- Purpose: carries the moving end of an energy chain above a carriage that runs under it.
- Datum: y = 0 on the chain's centreline, across the travel; z = 0 on the carriage plate's upper face.
- Plate: 20 mm thick, with 5.5 mm holes at y -140 and -110, open to a driver from below.
- Chain end: 60 mm long, 104 wide. Its underside is at z 211 and has M5 threads at y ±48.
- Fixed trough with the chain's lower run: y -60 to +80, from z 8 upward. It lies beside the plate's holes for the whole stroke and must not be touched.
- Load: about 25 N of chain downward, and 50 N along the travel when the carriage brakes.
- The chain end is joined to the part on the bench, before both go into the machine.
- Damp air. Six a year.

The plate's holes lie in front of the trough and the chain lies over it, so the part is cranked. A foot sits on the plate, a wall rises in front of the trough, and a ledge reaches back under the chain end.

One strip of 5 mm 5052, 60 mm wide like the chain end, is laser-cut and folded twice. The alloy takes the 8 mm inside radius well. The wall clears the trough by 10 mm. The ledge's top is at z 211.

The foot has two tapped M5 holes. Screws come up through the plate and use its full 5 mm, so no nuts are needed where nobody can reach. The ledge has two 5.5 mm holes for the chain end.

The chain's weight acts 72 mm from the wall: 25 x 72 / 250 mm³ = 7 MPa. Braking bends the wall across its 60 mm width: 50 x 206 / 3,000 mm³ = 3.4 MPa.

The model, in FreeCAD:

```python
"""Chain mast."""

import FreeCAD as App
import Part
from FreeCAD import Vector

SIDES = (-1, 1)
CLEAR = {3: 3.4, 4: 4.5, 5: 5.5, 6: 6.6, 8: 9, 10: 11}  # ISO 273 clearance holes
THICK_SHEET, THICK_BEND = 5, 8  # brackets
BEAM_W, BEAM_H = 100, 200
BRIDGE_D = 500
BED_T = 20
GUIDES = {20: dict(rail=(20, 17.5), screw=5, sink=(9.5, 8.5), block=(44, 77.5, 30), holes=(32, 36), tap=5, deep=6)}  # HGH20
BOTTOM_Z = 975
PLATE_Z = BED_T + GUIDES[20]["block"][2]
MAST_SCREWS = (180, 210)
CHAIN_W = 104
CHAIN_SIDE = 8
CHAIN_END = 60
Y_CHAIN_H = 35
Y_CHAIN_R = 100
CHAIN_SCREW = (CHAIN_W - CHAIN_SIDE) / 2
CHAIN_OUT = 80
Y_CHAIN_Y = BRIDGE_D - BEAM_W - CHAIN_OUT
Y_TROUGH_T = 3
Y_TROUGH_HOLE = 67
Y_TROUGH_SLOT = BOTTOM_Z - 175
Y_CHAIN_FLOOR = Y_TROUGH_SLOT - Y_TROUGH_HOLE + Y_TROUGH_T
Y_CHAIN_TOP = Y_CHAIN_FLOOR + 2 * Y_CHAIN_R + Y_CHAIN_H
MAST_Y = 247.5


def about(half, middle=0):
    return middle - half, middle + half


def holes(shape, d, mouths, depth):
    return shape.cut([Part.makeCylinder(d / 2, depth, Vector(*p)) for p in mouths])


def folded(line, t, bend, span):
    """Sheet of thickness t, folded along its middle line with the inner radius bend."""
    points = [Vector(span[0], y, z) for y, z in line]
    ways = [(b - a).normalize() for a, b in zip(points, points[1:])]
    faces, radii = {s: [] for s in SIDES}, []
    for point, before, after in zip(points, [ways[0], *ways], [*ways, ways[-1]]):
        mitre, turn = (before + after) * (1 / (1 + before.dot(after))), before.cross(after).x
        for s in SIDES:
            faces[s].append(point + Vector(0, -mitre.z, mitre.y) * (s * t / 2))
            if abs(turn) > 1e-6:
                radii.append((faces[s][-1], bend if s * turn > 0 else bend + t))
    outline = faces[-1] + faces[1][::-1]
    width = Vector(span[1] - span[0], 0, 0)
    sheet = Part.Face(Part.makePolygon(outline + outline[:1])).extrude(width)
    for corner, radius in radii:
        middle = corner + width * 0.5
        sheet = sheet.makeFillet(radius, [e for e in sheet.Edges if e.CenterOfMass.distanceToPoint(middle) < 1e-3])
    return sheet


MAST_H = Y_CHAIN_TOP - Y_CHAIN_H - THICK_SHEET - (BOTTOM_Z - BEAM_H - PLATE_Z)  # to the underside of the ledge that the chain's end stands on


def make_chain_mast():
    """The chain's centreline lies at y = 320 here, and z = 0 on the carriage plate's upper face."""
    t = THICK_SHEET
    mast = folded([(MAST_SCREWS[0] - 15, t / 2), (MAST_Y, t / 2), (MAST_Y, MAST_H + t / 2), (Y_CHAIN_Y + CHAIN_W / 2 + 8, MAST_H + t / 2)], t, THICK_BEND, about(CHAIN_END / 2))
    mast = holes(mast, 5, [(0, y, 0) for y in MAST_SCREWS], t)
    mast = holes(mast, CLEAR[5], [(0, y, MAST_H) for y in about(CHAIN_SCREW, Y_CHAIN_Y)], t)
    return mast


result = make_chain_mast()
Part.show(result)
```
